- Touches a flat charging pad under one leg of a drone, and passes the current to a wire.
- Leg tip: moulded polycarbonate, 3.5 mm thick and 7 mm wide. The contact's axis is 1.7 mm from the inner face, and 0.9 mm of plastic must remain round any hole.
- Datum is the tip's lower end face. The tip is solid for 5.2 mm above it, then hollow; there a 0.9 mm wire is soldered on.
- The tip's end face must stay 0.8 mm clear of the pad.
- Current: up to 0.8 A at 24 V. Load: 2 N standing, more on landing, always upward.
- Indoor air and covered terraces; the face must not tarnish.
- 40,000 a year.

This is a small rivet, and at 40,000 a year cold heading from brass wire wastes almost nothing. C260 heads well. Nickel plating keeps the face clean, and takes solder with an activated flux.

The shank is 1.5 mm across, which leaves about 0.95 mm of plastic on the thin side. Its 1.8 mm² carries 0.8 A at under 0.5 A/mm². It is knurled and pressed into the tip, so no glue or screw is needed. A smooth shank would be only 0.01 mm over the tip's 1.49 mm hole, less than moulding scatter, and would not surely hold. So it has a straight knurl, 3 mm long and 1.6 mm over the crests, starting 1 mm above the head. Its 16 grooves are rolled in after heading, and the brass that they displace raises the crests to 0.11 mm over the hole. That leaves 0.9 mm of plastic outside the crests. It goes in hot, since polycarbonate left strained by a cold press can crack.

The shank is 7 mm long: 5.2 mm sits in the solid tip and 1.8 mm stands into the hollow for the solder joint. The joint is made quickly, with the head on a metal block that draws off the heat, as the tip softens at about 145 °C.

The head is 2.8 mm across and 0.8 mm high. It holds the tip off the pad and takes landing loads on its shoulder, so they do not push the shank through. Its lower edge is bevelled by 0.3 mm.

CAD program (CadQuery, mm):

```python
"""Leg contact. Charging contact in the leg's tip; its knurled shank is pressed in.
z = 0 on the pad, +z up into the leg; the tip's lower end face is at z = 0.8."""

import math

import cadquery as cq

CONTACT_D = 1.5
CONTACT_L = 7
CONTACT_HEAD_D = 2.8
CONTACT_HEAD_H = 0.8
KNURL_D = 1.6  # over the crests
KNURL_L = 3
KNURL_START = 1  # above the head
KNURL_GROOVES = 16
KNURL_GROOVE_SIDE = 0.18


def contact_profile():
    r, head, top = CONTACT_D / 2, CONTACT_HEAD_D / 2, CONTACT_HEAD_H + CONTACT_L
    return [(0, 0), (head - 0.3, 0), (head, 0.3), (head, CONTACT_HEAD_H), (r, CONTACT_HEAD_H), (r, top - 0.3), (r - 0.2, top), (0, top)]


contact = cq.Workplane("XZ").polyline(contact_profile()).close().revolve(360, (0, 0, 0), (0, 1, 0))

# Straight knurl; its grooves give up as much brass as its crests take
knurl_plane = cq.Workplane("XY", origin=(0, 0, CONTACT_HEAD_H + KNURL_START))
crests = knurl_plane.circle(KNURL_D / 2).extrude(KNURL_L)
grooves = (
    knurl_plane.polarArray(KNURL_D / 2, 0, 360, KNURL_GROOVES)
    .polygon(4, KNURL_GROOVE_SIDE * math.sqrt(2))
    .extrude(KNURL_L)
)

result = contact.union(crests).cut(grooves)
```
